A keystone locket fob needs its front half: it carries a compass and a catch spring, and shows leaf engraving. Origin: compass centre in the seam plane, z outward, mm.

The back half meets it at z = 0: foot y −11.8, crown 12.2 on radius 17.5, sides leaning 8° and 9.42 from the origin, corners 1.2. It is hollow from 1 inside its foot and crown and 2.2 inside its sides, and free down to z −1.25. Hinge axis: in the seam, 0.4 inside the left side; a tube 2 across and 7.5 long is fixed here at mid-side, with two 5 long turning beyond it. Opens 160°.

The compass cup, 11.23 across, with a flange 12.4 across at z −0.4 to 0.1, goes in from behind and must resist 20 N inward; its top is at z 3.45. A leaf spring, 18.6 long and 0.5 thick, stands between z 0.3 and 2.4, 1.7 to 2.2 inside the right side. It needs support 17 apart on its inner face and may bend 0.5 inward. A 0.2 plate at z 0.1 to 0.3 shuts it in. A thumbnail opens the locket at mid-right with up to 10 N. Yearly need: 300.

One milled piece of brass C260, gilded, holds everything; at 300 a year soldered-in frames and press dies cost more than cutting. It is 3 mm deep with a 0.5 mm face. The engraving is all V-cuts, at most 0.2 mm deep, so 0.3 mm remains.

The cup's seat is an 11.2 mm through hole, 0.03 mm tight, in a collar with a 0.6 mm wall. Its grip resists the thumb.

Two 2 mm posts bear the leaf, and pads on its other side keep it upright with 0.05 mm of play. A round stop on the collar stands 0.5 mm behind it. The plate lies in a 0.3 mm rebate under the cup's flange and two 1 mm studs, riveted to 1.6 mm heads, which reach 0.15 mm into the back's hollow.

The hinge groove leaves 0.05 mm for solder at the fixed tube; reliefs give the turning ones 0.25 mm. Bevels stop the lid at 160°. The nail notch is 0.7 mm high and deep, opposite the hinge. Inside corners of 0.55 mm radius suit a 1 mm cutter.

The model, in CadQuery:

```python
"""Front shell."""

from math import acos, atan2, cos, degrees, radians, sin, tan
import cadquery as cq


def shift(x, y=0, z=0):
    return cq.Location((x, y, z))


def turn(angle):
    return cq.Location((0, 0, 0), (0, 0, 1), angle)


TOP, FOOT, FOOT_W = 12.2, 11.8, 15.7
TAPER, ARCH_R, CORNER_R, EDGE_R = 8, 17.5, 1.2, 0.4
FRONT_H = 3
SKIN = 0.5
BACK_WALLS, FRONT_WALLS = (1, 2.2, 2.2), (0.8, 2, 1)  # top and foot, hinge side, catch side
POCKET_R, HOLLOW_R, COLLAR_D = 0.8, 0.55, 12.4
CEILING = FRONT_H - SKIN
ARCH_Y = TOP - ARCH_R
SIDE = FOOT_W / 2 * cos(radians(TAPER)) + FOOT * sin(radians(TAPER))
LEFT, RIGHT = turn(TAPER) * shift(-SIDE), turn(-TAPER) * shift(SIDE)
INNER_T = 0.2
INNER_Z = 0.1
LEDGE = 0.35
STUD_D, STUD_HEAD_D, STUD_HEAD_H, STUD_HEAD_R = 1, 1.6, 0.25, 0.15
REBATE_Z, REBATE_WALLS = INNER_Z + INNER_T, (FRONT_WALLS[0] - LEDGE, *FRONT_WALLS[1:])
SQUARE, BLUNT = 90, 120  # point angles of the gravers; they spin, so cuts have round ends
BORDER, CROWN, BAND_R = 1, 0.3, 7  # zigzags: in from the edge, further in on the arch, round the compass
TOOTH_L, TOOTH_W, TOOTH_PITCH = 1.1, 0.7, 1
LINE_W, FRAME_R = 0.15, 0.4
RULES = [(0.4, LINE_W), (1.65, LINE_W), (2, 0.4)]  # frame lines: in from the edge, width
PLAIN_R, RULED_R = 6.35, (7.65, 8)
HATCH_W, HATCH_PITCH = 0.25, 0.35
LEAVES = [  # root, tip, bow, width
    ((-7.5, 4), (-6, 6.1), 0.25, 1.1), ((-7.6, 5.8), (-7.3, 7), 0.05, 1.3), ((-7.2, 7.5), (-5.5, 6.3), 0.25, 0.9),
    ((-5.8, 7.6), (-2.9, 8.3), 0.5, 1.1), ((-5.2, 6.9), (-3.5, 7.7), 0.1, 0.9), ((-2.9, 9), (-0.1, 8.8), 0.25, 0.9),
    ((-2.6, 8), (-0.7, 8.4), 0.1, 0.7), ((0, 9.3), (2.8, 8.1), 0.4, 0.9), ((0.2, 8.6), (1.7, 8.2), 0.05, 0.7),
    ((2.8, 9), (5.7, 6.7), 0.5, 1), ((3.1, 7.8), (4.7, 7), 0.15, 0.8), ((5.9, 7.9), (7.9, 6.7), 0.05, 1.2),
    ((6, 6.5), (7.1, 4.6), 0.1, 1), ((7.2, 6.4), (7.5, 3.6), 0.3, 0.6), ((-5.9, -6.2), (-5.6, -8.3), 0.15, 1.3),
    ((-5.8, -8.9), (-1.4, -9.1), -0.05, 1.1), ((-1.1, -9.2), (4.2, -9.2), -0.05, 0.7), ((-4.5, -7.2), (-4, -8.3), -0.05, 1.3),
    ((-3.4, -7.8), (-1.2, -8.4), -0.1, 0.8), ((-0.9, -8.5), (1.3, -8.4), -0.1, 0.9), ((1.7, -8.4), (3.6, -7.9), -0.15, 1.2),
    ((6.2, -5.7), (4, -7.4), 0.3, 0.9), ((4.2, -7.9), (5.8, -9.2), -0.3, 1.1), ((5.9, -7.3), (5.6, -8.4), -0.1, 1),
    ((7.6, 3.3), (7.6, 2.3), 0.05, 0.5), ((-7.6, 3.7), (-7.6, 3), -0.05, 0.6), ((-6.1, -5.8), (-6.4, -5.2), 0.05, 0.7)]
LEAF_EDGES = [  # heel and point of the bright cuts that part the leaves
    ((-6.9, 6.1), (-7.8, 5)), ((-5.5, 6.9), (-6.1, 7.9)), ((-4.3, 8.2), (-5.4, 7.2)), ((-2.7, 8), (-3.2, 9.3)),
    ((0, 8.3), (0.1, 9.7)), ((3.1, 8.1), (2.8, 9.3)), ((5, 6.9), (4.5, 8)), ((6, 6.8), (5.7, 8.2)), ((7.3, 5.8), (6.1, 6.8)),
    ((-4.9, -8.1), (-5.1, -6.4)), ((-1.6, -8.8), (-2.3, -7.8)), ((1.3, -9), (0.7, -8.1)), ((4, -8.6), (3.5, -7.6)),
    ((4.6, -7.8), (5.9, -8.8))]
MIDDLE_L = 7.5
GROOVE_D = 2.1
HINGE_IN = 0.4
RELIEF_D = 2.5
OPENING = 160
HINGE = LEFT * shift(HINGE_IN) * cq.Location((0, 0, 0), (1, 0, 0), -90)
FRONT_RELIEFS = [-MIDDLE_L, MIDDLE_L]  # the bed is cut away wherever no knuckle is soldered to it
LEAF_T = 0.5
LEAF_SPAN = 17
LEAF_IN = 2.2
LEAF_PLAY = 0.05
POST_D, PAD_L, PAD_Y, PAD_R = 2, 1, 6.55, 0.3
TRAVEL = 0.5  # a stop on the collar then meets the leaf, before it is overbent
NOTCH_L, NOTCH_W, NOTCH_H, NOTCH_R = 4, 0.7, 0.7, 3  # for the thumbnail
TONGUE, NOTCH = RIGHT * shift(-LEAF_IN), RIGHT * shift(NOTCH_R - NOTCH_W)
POSTS = [TONGUE * shift(-POST_D / 2, way * LEAF_SPAN / 2) for way in (-1, 1)]
STOP = TONGUE * shift(-TRAVEL - POST_D / 2)
SEAT_D = 11.2


def keystone(inset=0, corner=CORNER_R, arch=0, left=0, right=0):
    """The outline of the case, drawn in by inset, and by more on the arch or either side."""
    outline = cq.Sketch().push([(0, ARCH_Y)]).circle(ARCH_R - inset - arch).reset()
    for angle, reach in (-TAPER, SIDE - right), (180 + TAPER, SIDE - left), (270, FOOT):
        place = turn(angle) * shift(reach - inset + ARCH_R)
        outline = outline.push([place]).rect(2 * ARCH_R, 4 * ARCH_R, mode="s").reset()
    if corner:
        outline = outline.vertices().fillet(corner).reset()
    return outline


def pocket(inset=0, corner=POCKET_R, walls=BACK_WALLS):
    """The inside of the walls."""
    ends, left, right = walls
    return keystone(ends + inset, corner, left=left - ends, right=right - ends)


def hollow(inset):
    """The inside of the front, drawn in from its walls, the compass collar, the spring's stop and posts, and the pads that keep it upright."""
    pad = (
        cq.Workplane()
        .rect(2 * (LEAF_IN - LEAF_T - LEAF_PLAY - PAD_R), PAD_L - 2 * PAD_R)
        .offset2D(PAD_R + inset)
        .val()
    )
    return (
        pocket(inset, 0, FRONT_WALLS)
        .circle(COLLAR_D / 2 + inset, mode="s")
        .push([STOP])
        .circle(POST_D / 2 + inset, mode="s")
        .push([post * shift(0, way * POST_D) for way, post in zip((-1, 1), POSTS)])
        .slot(2 * POST_D, POST_D + 2 * inset, 90, mode="s")
        .push([RIGHT * shift(0, way * PAD_Y) for way in (-1, 1)])
        .face(pad, mode="s")
        .reset()
    )


def hinge_bed(reliefs):
    """The groove for the knuckles, the bevels that meet flat when the locket is open, and the reliefs, which stop the solder."""
    x, y = -cos(radians(OPENING / 2)), sin(radians(OPENING / 2))
    r = GROOVE_D / 2
    bed = (
        cq.Workplane(cq.Plane(HINGE))
        .moveTo(r * x, r * y)
        .threePointArc((r, 0), (r * x, -r * y))
        .lineTo(FRONT_H * x, -FRONT_H * y)
        .lineTo(FRONT_H * x, FRONT_H * y)
        .close()
        .extrude(TOP, both=True)
    )
    r = RELIEF_D / 2
    mid = r * cos(radians(45))
    for middle in reliefs:
        low, high = middle - MIDDLE_L / 2, middle + MIDDLE_L / 2
        bed = bed.union(
            cq.Workplane(cq.Plane(LEFT * shift(HINGE_IN)))
            .moveTo(0, low - r)
            .threePointArc((-mid, low - mid), (-r, low))
            .lineTo(-r, high)
            .threePointArc((-mid, high + mid), (0, high + r))
            .close()
            .revolve(360, (0, 0, 0), (0, 1, 0))
        )
    return bed


def cut_depth(width, graver):
    return width / 2 / tan(radians(graver / 2))


def round_end(width, graver, flank):
    """The cone that a graver leaves about the origin, open for flank degrees on either side of +x."""
    return (
        cq.Workplane("XZ")
        .polyline([(0, 0), (width / 2, 0), (0, -cut_depth(width, graver))])
        .close()
        .revolve(360 - 2 * flank, (0, 0, 0), (0, 1, 0))
        .rotate((0, 0, 0), (0, 0, 1), flank)
    )


def bright_cut(length, width, graver):
    """A tapering cut, centred along x: round and deep at -x, running out to a point at +x."""
    r = width / 2
    flank = degrees(acos(r / (length - r)))
    heel = r - length / 2
    x, y = heel + r * cos(radians(flank)), r * sin(radians(flank))
    rim = [(heel, 0, 0), (x, -y, 0), (length / 2, 0, 0), (x, y, 0)]
    bottom = (heel, 0, -cut_depth(width, graver))
    sides = [rim] + [[bottom, a, b] for a, b in zip(rim, rim[1:] + rim[:1])]
    faces = [
        cq.Face.makeFromWires(cq.Wire.makePolygon([cq.Vector(*p) for p in side], close=True))
        for side in sides
    ]
    point = cq.Solid.makeSolid(cq.Shell.makeShell(faces))
    return round_end(width, graver, flank).translate((heel, 0, 0)).union(cq.Workplane(obj=point)).val()


def hatch_cut(length):
    """A shallow V of even width, centred along x."""
    run, depth = (length - HATCH_W) / 2, cut_depth(HATCH_W, BLUNT)
    end = round_end(HATCH_W, BLUNT, 90)
    return (
        cq.Workplane("YZ")
        .polyline([(0, -depth), (HATCH_W / 2, 0), (-HATCH_W / 2, 0)])
        .close()
        .extrude(run, both=True)
        .union(end.translate((-run, 0, 0)))
        .union(end.rotate((0, 0, 0), (0, 0, 1), 180).translate((run, 0, 0)))
        .val()
    )


def ruled_line(path, width, graver=BLUNT):
    """A V-groove along a path."""
    depth = cut_depth(width, graver)
    return (
        cq.Workplane(cq.Plane(path.positionAt(0), cq.Vector(0, 0, 1), path.tangentAt(0)))
        .polyline([(-depth, 0), (depth / 2, -0.75 * width), (depth / 2, 0.75 * width)])
        .close()
        .sweep(path, transition="transformed")
        .val()
    )


def across(path, steps):
    """Evenly spaced places from end to end of a path, with x pointing to its left."""
    spots = [(path.positionAt(k / steps), path.tangentAt(k / steps)) for k in range(steps + 1)]
    return [cq.Location(point, cq.Vector(0, 0, 1), 90 + degrees(atan2(way.y, way.x))) for point, way in spots]


def inward(path, steps):
    """Evenly spaced places along a path round the case, with x pointing into the case."""
    clockwise = path.positionAt(0).cross(path.tangentAt(0)).z < 0
    return [p * turn(180 if clockwise else 0) for p in across(path, steps)]


def zigzag(path):
    return [p * turn(180 * k) for k, p in enumerate(inward(path, 2 * round(path.Length() / TOOTH_PITCH)))]


def zigzags():
    """Places of the teeth, which point in and out by turns: corners and sides of the border, and the round band."""
    border = sorted(keystone(BORDER, FRAME_R, CROWN).faces().val().Edges(), key=lambda e: e.Length())
    teeth = [inward(corner, 2)[1] for corner in border[:4]]
    for side in border[4:]:
        teeth += zigzag(side)[1:-1]
    return teeth + zigzag(cq.Edge.makeCircle(BAND_R))[1:]


def foliage():
    """Places and lengths of the hatching across the leaves, and of the bright cuts that end and part them."""
    hatching, tips = [], []
    for root, tip, bow, width in LEAVES:
        root, tip = cq.Vector(*root), cq.Vector(*tip)
        way = (tip - root).normalized()
        crest = (root + tip) * 0.5 + cq.Vector(-way.y, way.x) * bow
        spine = cq.Edge.makeThreePointArc(root, crest, tip)
        steps = round(spine.Length() / HATCH_PITCH)
        hatching += [(p, width * (1 - (k / steps - 0.5) ** 2)) for k, p in enumerate(across(spine, steps))]
        tips.append(hatching.pop())
    for heel, point in LEAF_EDGES:
        edge = cq.Edge.makeLine(cq.Vector(*heel), cq.Vector(*point))
        tips.append((across(edge, 2)[1] * turn(-90), edge.Length()))
    return hatching, tips


def ruling():
    """Paths and widths of the ruled lines; the outer circles end in the inner frame line."""
    lines = [(keystone(inset, FRAME_R, CROWN).faces().val().outerWire(), width) for inset, width in RULES]
    lines.append((cq.Edge.makeCircle(PLAIN_R), LINE_W))
    for r in RULED_R:
        reach = 90 - degrees(acos((SIDE - RULES[-1][0]) / r))
        for middle, half in (90, reach + TAPER), (270, reach - TAPER):
            lines.append((cq.Edge.makeCircle(r, angle1=middle - half, angle2=middle + half), LINE_W))
    return lines


head_d = STUD_HEAD_D
head_h = STUD_HEAD_H

tooth, (hatching, tips) = bright_cut(TOOTH_L, TOOTH_W, BLUNT), foliage()

shell = cq.Workplane().placeSketch(keystone()).extrude(FRONT_H).faces(">Z").edges().fillet(EDGE_R)

room = hollow(HOLLOW_R).faces().val()
walls = room.outerWire().offset2D(HOLLOW_R)[0]
islands = [wire for inner in room.innerWires() for wire in inner.offset2D(-HOLLOW_R)]
shell = shell.cut(cq.Workplane(obj=cq.Solid.extrudeLinear(walls, islands, cq.Vector(0, 0, CEILING))))
shell = shell.cut(cq.Workplane().placeSketch(pocket(walls=REBATE_WALLS)).extrude(REBATE_Z))

studs = cq.Workplane(origin=(0, 0, INNER_Z)).pushPoints([post.toTuple()[0][:2] for post in POSTS])
shell = (
    shell.union(studs.circle(STUD_D / 2).extrude(INNER_T))
    .union(studs.circle(head_d / 2).extrude(-head_h))  # riveted heads
    .faces("<Z")
    .edges()
    .fillet(STUD_HEAD_R)
)

shell = (
    shell.cut(cq.Workplane(cq.Plane(NOTCH)).slot2D(NOTCH_L + 2 * NOTCH_R, 2 * NOTCH_R, 90).extrude(NOTCH_H))
    .cut(hinge_bed(FRONT_RELIEFS))
    .cut(cq.Workplane().circle(SEAT_D / 2).extrude(FRONT_H))
)

engraving = [
    [ruled_line(*line) for line in ruling()],
    [tooth.moved(p) for p in zigzags()],
    [hatch_cut(length).moved(p) for p, length in hatching],
    [bright_cut(length, HATCH_W, SQUARE).moved(p) for p, length in tips],
]
body = shell.val()
for cuts in engraving:
    body = body.cut(*[cut.moved(shift(0, 0, FRONT_H)) for cut in cuts]).clean()

result = cq.Workplane(obj=body)
```
